Job: carry the magnetic flux across the top of a solenoid coil, from the fixed pole at its centre to the steel housing round it, and hold what sits there.

From the coil's axis and its top face: the pole is 14.95 mm across, stops against your underside, and has a 10.04 mm spigot that is pressed in from below. The housing's bore is 33 mm, with 163 mm² of iron in its wall. You must slide in and out of it with the coil.

The coil former has a thin U-shaped wall, 3 mm high, round four leads. It begins 12.2 mm from the axis, is 11 mm wide and opens to the rim. One inner corner of the U is left open, where a lead comes up from a slot beneath you. The wall should also keep your part from turning.

A terminal board stands on two spacers, 9 mm either side of the axis, square to the direction of the leads. Its M2 screws reach 2.4 mm into your part. A plastic ring presses on your top between 26.6 and 29.7 mm diameter, with 43 N. Hidden, but must not rust. 6,000 a year.

A flat disc of soft steel does all of this. DC01, 3.04 mm thick, gives π × 14.95 × 3.04 = 143 mm² of iron at the pole's edge, close to what the housing wall carries.

Its diameter of 32.8 mm leaves 0.1 mm all round in the housing: enough to slide, and a short air gap for the flux. One compound die cuts the outline with its notch and the centre hole. The hole is then reamed to 10 mm, because the pole's press fit is only 0.04 mm, and chamfered underneath, where the spigot enters.

The notch begins 12 mm from the axis and is 11.4 mm wide, 0.2 mm clear of the former's wall on each side. That wall clocks the disc and keeps three of the leads off the steel. The fourth, at the wall's open corner, bends up less than 1 mm from the notch's lower edge with only its own insulation between, so that edge must be deburred before plating. The notch's outer corners are rounded by 1 mm.

Two M2 threads take the board screws directly, with no nuts under the disc. Zinc plating keeps off rust.

The part in CadQuery (millimetres):

```python
"""Yoke."""

import cadquery as cq

EDGE = 0.3  # chamfer under the centre hole
COIL_D = 32.25
YOKE_D, YOKE_T, YOKE_BORE, YOKE_CORNER = 32.8, 3.04, 10, 1
PLASTIC_FILLET = 0.5
LEAD_NOTCH_X = 13.1
LEAD_NOTCH_W = 9.2
SHROUD_WALL = 0.9
SHROUD_PLAY = 0.2
BOARD_SCREW_D = 2
BOARD_SCREW_Y = 9


def lead_notch(grow=0.0):
    """The way of the four leads, open to the rim."""
    return (
        cq.Workplane("XY")
        .box(COIL_D / 4, LEAD_NOTCH_W + 2 * grow, YOKE_T, centered=(False, True, False))
        .edges("|Z")
        .fillet(PLASTIC_FILLET + grow)
        .translate((LEAD_NOTCH_X - grow, 0, 0))
    )


yoke = (
    cq.Workplane("XY")
    .circle(YOKE_D / 2)
    .extrude(YOKE_T)
    .cut(lead_notch(SHROUD_WALL + SHROUD_PLAY))
    .edges("|Z")
    .edges(">X")
    .fillet(YOKE_CORNER)
)
yoke = (
    yoke.faces(">Z")
    .workplane(origin=(0, 0, 0))
    .rarray(1, 2 * BOARD_SCREW_Y, 1, 2)
    .hole(BOARD_SCREW_D)
)
yoke = (
    yoke.faces("<Z")
    .workplane(origin=(0, 0, 0))
    .cskHole(YOKE_BORE, YOKE_BORE + 2 * EDGE, 90)
)

result = yoke
```
